Each foam-covered roller of a pool robot is a PVC tube that turns on a fixed axle. This piece closes the tube's inner end and holds a bearing there.
- Tube: 65 mm outside, 59 mm bore; its end face is the datum. The joint is permanent.
- Bearing: a pressed-in plain bearing, 16.06 mm outside and 7 mm long under a 22 mm flange. The flange seats 3.5 mm outside the datum.
- A foam sleeve grips the tube from 27 mm inside the datum and must not creep off this end.
- The next roller's tube starts 12 mm away: stay within 5 mm outside the datum and 90 mm across.
- Radial load 55 N when the machine is set down hard.
- The tube must flood and drain through its ends; the water is chlorinated.
- 8,000 a year.

PVC matches the tube, so solvent cement can bond the two. At 8,000 a year the hub is injection-moulded, and only the bearing's seat is reamed, because a press fit can't have draft.

A spigot of 58.7 mm enters the tube by 16 mm and leaves 0.3 mm on the diameter for cement. The flange is 76 mm across, 11 mm more than the tube, and stops the foam if it creeps. It is 3.5 mm thick, which puts the bearing's flange where it must be.

Inside, the spigot is cored out to a 2.7 mm rim and a hub of similar wall, joined by six 2 mm spokes. That keeps the wall even, and the hub still backs the bearing along its whole length. Between the spokes, six 8 mm holes let water in and out.

CAD program (CadQuery, mm):

```python
"""Roller hub."""

from math import cos, radians, sin, tan
import cadquery as cq

WHEEL_DRAFT = 0.8
CORE_DRAFT = 0.6
CORNER_R = 1.3
BUSH_D, BUSH_L, LEAD_IN, HUB_FLANGE = 16, 7, 0.5, 3.5
TUBE_D = 65
TUBE_WALL = 3
TUBE_SPIGOT, VENT_D, VENT_R = TUBE_D - 2 * TUBE_WALL - 0.3, 8, 21.5
FLANGE_R = 39


def slope(angle):
    return tan(radians(angle))


def polar(r, angle):
    return r * cos(radians(angle)), r * sin(radians(angle))


def post(d, start, end, at=(0, 0), draft=CORE_DRAFT):
    """A boss or core pin along z: d across at start, narrowing by the draft toward end."""
    base = cq.Vector(*at, start)
    way = cq.Vector(0, 0, 1 if end > start else -1)
    length = abs(end - start)
    if draft:
        return cq.Solid.makeCone(d / 2, d / 2 - length * slope(draft), length, base, way)
    return cq.Solid.makeCylinder(d / 2, length, base, way)


def lead_in(d, mouth, way, at=(0, 0), size=LEAD_IN):
    """The chamfer at the mouth of a bore d across, which runs toward way along z."""
    return post(d + 2 * size, mouth, mouth + way * (size + 0.3), at, 45)


def rounded_core(core, radius=CORNER_R):
    """Rounds all edges of each pocket but those of its mouth, which lies on top."""
    return [cq.Workplane(obj=pocket).edges("not >Z").fillet(radius) for pocket in core.solids().vals()]


def wheel_core(hub, rim, mouth, floor, spokes=6, spoke_t=2, draft=WHEEL_DRAFT):
    """The round-cornered pockets in one side of a moulded wheel, between hub, rim and spokes."""
    core = cq.Workplane(obj=post(2 * rim, mouth, floor, draft=draft))
    core = core.cut(post(2 * hub, floor, mouth, draft=draft))
    spoke = (
        cq.Workplane("XY", origin=(0, 0, floor))
        .rect(2 * rim + 2, spoke_t)
        .extrude(mouth - floor, taper=CORE_DRAFT)
    )
    for k in range(spokes // 2):
        core = core.cut(spoke.rotate((0, 0, 0), (0, 0, 1), 360 * k / spokes))
    return rounded_core(core)


def bush_seat(face, end):
    """A plain bearing's seat under its flange, and the core behind it."""
    way = 1 if end > face else -1
    floor = face + way * BUSH_L
    return [lead_in(BUSH_D, face, way), post(BUSH_D, face, floor, draft=0), post(BUSH_D + 0.2, floor, end, draft=-WHEEL_DRAFT)]


def vents(start, end):
    """Windows between a roller end's spokes: the tube floods and drains through them."""
    return [post(VENT_D, start, end, polar(VENT_R, 30 + 60 * k), 1) for k in range(6)]


spigot = TUBE_SPIGOT
hub = (
    cq.Workplane("XZ")
    .polyline([
        (0, -HUB_FLANGE),
        (FLANGE_R - 1.8, -HUB_FLANGE),
        (FLANGE_R - 1, 0.8 - HUB_FLANGE),
        (FLANGE_R - 0.9, 0),
        (spigot / 2, 0),
        (spigot / 2 - 0.2, 16),
        (0, 16),
    ])
    .close()
    .revolve(360, (0, 0, 0), (0, 1, 0))
)
for tool in wheel_core(10.7, spigot / 2 - 2.7, 17, -0.6) + bush_seat(-HUB_FLANGE, 17) + vents(0, -4):
    hub = hub.cut(tool)

result = hub
```
